The fingers close a pair of snips on this part, which covers a handle's steel shank. The shank is a channel 15 mm wide, with 3.8 mm corner radii on its back. Measured ahead of its rear end, it is 15 mm deep at 95 mm, 7.6 mm at 64 mm and 5.3 mm at the end. Three teeth 0.3 mm high stand on each of its open edges, 17, 29 and 41 mm ahead of the end.

The snips' centre line lies 20 to 22 mm inside the shank's back. Don't cross it, since the other handle closes from there. The snips' latch swings back beside the shank, 8 to 10 mm from the middle of its width, until its tip rests on the front of this part. That is about 90 mm ahead of the shank's end and 8 mm from the centre line.

Squeezes reach 350 N, about 29 mm ahead of the shank's end. Oily gloves push forward too, and must not reach the blades. The part must not pull off, and has to be green. A soft skin will later cover its back, 1.3 mm thick, and its end, about 3.5 mm thick. Make it for 50,000 a year.

Gloved fingers pushing forward need a firm wall, so I mould a hard body with a guard near its front that stands about 15 mm above the grip's back. Polypropylene resists oil and rain, takes the green in the granulate and gives slightly under the ribs of a press fit.

The body is about 101 mm long and 21 to 22 mm thick, with a rounded back and a slanted collar round the mouth, 23 mm thick, on which the latch stops. Inside is a wedge-shaped pocket that follows the shank to its end, with 0.55 degrees of draft on the sides so the core can leave.

A drafted pocket alone would be loose near the mouth. A vee rib on each side therefore stands 0.3 mm into the shank's space and crushes as the handle is pressed in. A flat rib along the back pushes the shank's teeth into the opposite wall, which holds the grip on.

Behind the guard the back is recessed by 1.3 mm and the end by about 3.5 mm, with a step where the soft skin stops.

The part in CadQuery (millimetres):

```python
"""Finger grip.

The origin is the snips' centre bolt: x runs back along the centre line, y toward the shank's back, and z = 0 is the middle of the thickness.
The shank's own sizes run from the pivot between the handles, along its back and square to it. Its rear end lies at x = 181 from the bolt.
"""

import math
import cadquery as cq

PIVOT_X = 24  # pivot between the handles
SHEET = 1.5
INNER_W, SIDE_PLAY = 8.6, 0.2  # inside of the other handle's channel, which nests in this one, and the play on each side
OUTER_W = INNER_W + 2 * (SHEET + SIDE_PLAY)
OUTER_Z = OUTER_W / 2 + SHEET
BACK_Y = 23.2
BACK_LEAN = 1
NOSE_R = 7.2
SHANK_KNEE, SHANK_END = (93, 15.6), (157, 17.9)  # open edge of the channel inside the grip
BARBS, BARB_L = (116, 128, 140), 4  # saw teeth on that edge, which bite into the grip
COLLAR_ROW, COLLAR_T, COLLAR_RISE, COLLAR_R = (91.2, 6.4, 85.7, 25.1, 11.5), 3.2, 0.4, 0.7
MOUTH_ROW = (92.5, 7.4, 87.7, 24.1, 10.4)
FINGER_ROWS = [(94, 7.6, 92.2, 24.6, 10.5), (95, 7.7, 93.6, 30, 10.5), (96, 7.9, 94.2, 39.3, 10.5), (97, 8, 95.5, 41, 10.5), (98, 8.2, 97, 39.3, 10.5),
               (99.8, 8.5, 99, 32, 10.7), (102, 8.9, 101.8, 26.2, 10.7), (106, 9.6, 106, 25.2, 10.8), (114, 10.9, 114, 25.8, 10.9)]
GRIP_ROWS = [(124, 12.3, 124, 26.4, 11), (136, 12.9, 136, 26.8, 11.2), (148, 12.5, 148, 26, 11.1), (160, 11.9, 160, 24.6, 10.9),
             (172, 12.3, 172, 24, 10.7), (180, 13.1, 182, 24.6, 10.7)]
END_ROWS = [(183.8, 13.5, 187.2, 24.9, 10.4), (185.6, 14, 189.5, 24.8, 9.2), (186.6, 14.8, 190.5, 24.2, 7.2), (187.2, 16, 190.7, 23.2, 4.7)]
GRIP_EDGE_R, MOULD_DRAFT, END_DRAFT = 1.8, 1.5, 1
SKIN = 1.3  # thickness of the pads
FINGER_LINE = [(95.5, 45, 0), (96.2, 38, 0), (98.8, 19.4, 7)]  # where the soft pads end
PAD_LINE = [(134, 21.4, 150), (165, 19.3, 150), (184, 20.4, 3), (182.5, 9, 0), (200, 9, 0), (200, 45, 0)]
POCKET_DRAFT, GRIP_FIT = 0.55, 0.04  # pocket for the shank, which is pressed in to its floor
RIB_Y, RIB_R, RIB_W = 17.2, 1.6, 1.2  # a vee crush rib on each side, and a flat rib that holds the shank on its teeth
RIB_FIT = 0.3  # how far the ribs stand into the shank: with the teeth, 0.6 across each way
FINGER_POCKET = (OUTER_Z, 0.1, 3.8)  # half the shank, least gap beside it, corner radius


def tan(angle):
    return math.tan(math.radians(angle))


def outline(corners, origin):
    """A closed wire from corners (x, y, radius), the first of them sharp."""
    wire = cq.Workplane("XY", origin=origin).moveTo(*corners[0][:2])
    for before, (x, y, r), after in zip(corners, corners[1:], corners[2:] + corners[:1]):
        if r == 0:
            wire = wire.lineTo(x, y)
            continue
        corner = cq.Vector(x, y)
        back = (cq.Vector(*before[:2]) - corner).normalized()
        ahead = (cq.Vector(*after[:2]) - corner).normalized()
        angle = back.getAngle(ahead) / 2
        start = corner + back * (r / math.tan(angle))
        end = corner + ahead * (r / math.tan(angle))
        middle = corner + (back + ahead).normalized() * (r / math.sin(angle) - r)
        wire = wire.lineTo(start.x, start.y).threePointArc((middle.x, middle.y), (end.x, end.y))
    return wire.close()


def shank_edge(x):
    (x0, y0), (x1, y1) = SHANK_KNEE, SHANK_END
    return y0 + (y1 - y0) * (x - x0) / (x1 - x0)


def rung(xi, yi, xb, yb, h, inset=0, tilt=0):
    """A grip's section, from 1 under its middle upward: a flat inner face, a small edge radius and a round back."""
    along = cq.Vector(xb - xi, yb - yi, 0)
    w, h = along.Length - 2 * inset, h - inset + 1
    lean, r = h * tan(MOULD_DRAFT), GRIP_EDGE_R
    plane = cq.Plane(cq.Vector(xi, yi, -1) + along.normalized() * inset, along, along.cross(cq.Vector(0, 0, 1)))
    return (
        cq.Workplane(plane)
        .transformed(rotate=(tilt, 0, 0))
        .moveTo(w, 0)
        .lineTo(0, 0)
        .lineTo(lean * (h - r) / h, h - r)
        .bezier([(lean * (h - r) / h, h - r), (lean, h), (lean + r, h)])
        .bezier([(lean + r, h), (0.72 * w, h), (w - lean, 0.88 * h), (w, 0)])
        .wire()
        .val()
    )


def flowing(rows, inset=0):
    """Sections at the quarters between the rows, for a loft that doesn't overshoot. The end face has draft."""
    between = [[p + (q - p) * f for p, q in zip(a, b)] for a, b in zip(rows, rows[1:]) for f in (0.25, 0.75)]
    return [rung(*row, inset) for row in (rows[0], *between)] + [rung(*rows[-1], inset, -END_DRAFT)]


def grip_shape():
    """The upper half of a whole grip's outside."""
    upper = cq.Workplane("XY").box(500, 500, 50, centered=(True, True, False))
    front = rung(*COLLAR_ROW, tilt=END_DRAFT)
    rear = rung(*COLLAR_ROW, tilt=-END_DRAFT).moved(cq.Location(cq.Vector(COLLAR_T, COLLAR_RISE, 0)))
    collar = (
        cq.Workplane(obj=cq.Solid.makeLoft([front, rear], True))
        .edges()
        .filter(lambda edge: edge.Center().z > 0.1 and abs(edge.tangentAt(0.5).x) < 0.5)
        .fillet(COLLAR_R)
        .intersect(upper)
    )
    grip = cq.Workplane(obj=cq.Solid.makeLoft(flowing([MOUTH_ROW] + FINGER_ROWS + GRIP_ROWS + END_ROWS)))
    return grip.intersect(upper).union(collar)


def pad_zone():
    """Where the grip is soft: behind the pad's line, and outside the hard core."""
    line = outline(FINGER_LINE + PAD_LINE, (0, 0, -0.5)).val()
    draft = cq.Vector(-tan(MOULD_DRAFT), -tan(MOULD_DRAFT), 1)
    zone = cq.Solid.extrudeLinear(line, [], draft * 14)
    core = cq.Solid.makeLoft(flowing([MOUTH_ROW] + FINGER_ROWS[-3:] + GRIP_ROWS + END_ROWS[:1], SKIN))
    return cq.Workplane(obj=zone).cut(cq.Workplane(obj=core))


def pocket():
    """The room for the shank: a wedge between back and open edge, with drafted sides and three ribs."""
    half, rib, corner = FINGER_POCKET
    start, end = 50, SHANK_END[0]
    flare = (end - start) * tan(POCKET_DRAFT)
    # the open edge is tangent to the handle's round front end, at the pivot
    x, y = SHANK_KNEE
    t = math.atan2(y, x) + math.asin(NOSE_R / math.hypot(x, y))
    nose = (-NOSE_R, -NOSE_R * (1 + math.sin(t)) / math.cos(t), 0)
    edge = [nose, (*SHANK_KNEE, 30), (end + 1, shank_edge(end + 1), 0), (end + 1, 30, 0), (0, 30, 0)]

    wide = cq.Sketch().rect(BACK_Y, 2 * (half + rib + flare)).vertices().fillet(corner + flare)
    narrow = cq.Sketch().rect(BACK_Y, 2 * (half + rib)).vertices().fillet(corner)
    flat_rib = cq.Workplane("XY", origin=(end, BACK_Y - RIB_FIT + 2, 0)).box(2 * (end - BARBS[0] + BARB_L), 4, RIB_W)
    room = (
        cq.Workplane("YZ", origin=(start, BACK_Y / 2 - GRIP_FIT, 0))
        .placeSketch(wide, narrow.moved(cq.Location(cq.Vector(0, 0, end - start))))
        .loft()
        .intersect(outline(edge, (0, GRIP_FIT, 0)).extrude(10, both=True))
        .cut(flat_rib)
        .rotate((0, 0, 0), (0, 0, 1), -BACK_LEAN)
        .translate((PIVOT_X, 0, 0))
    )

    tip, rib_half = half - RIB_FIT, RIB_R * math.sqrt(3) / 2
    vee_rib = (
        cq.Workplane("YZ")
        .polyline([(RIB_Y, tip), (RIB_Y + rib_half, tip + 1.5 * RIB_R), (RIB_Y - rib_half, tip + 1.5 * RIB_R)])
        .close()
        .extrude(2 * end)
    )
    return room.cut(vee_rib).cut(vee_rib.mirror("XY"))


half = grip_shape().cut(pad_zone()).cut(pocket())

result = half.mirror("XY", union=True)
```
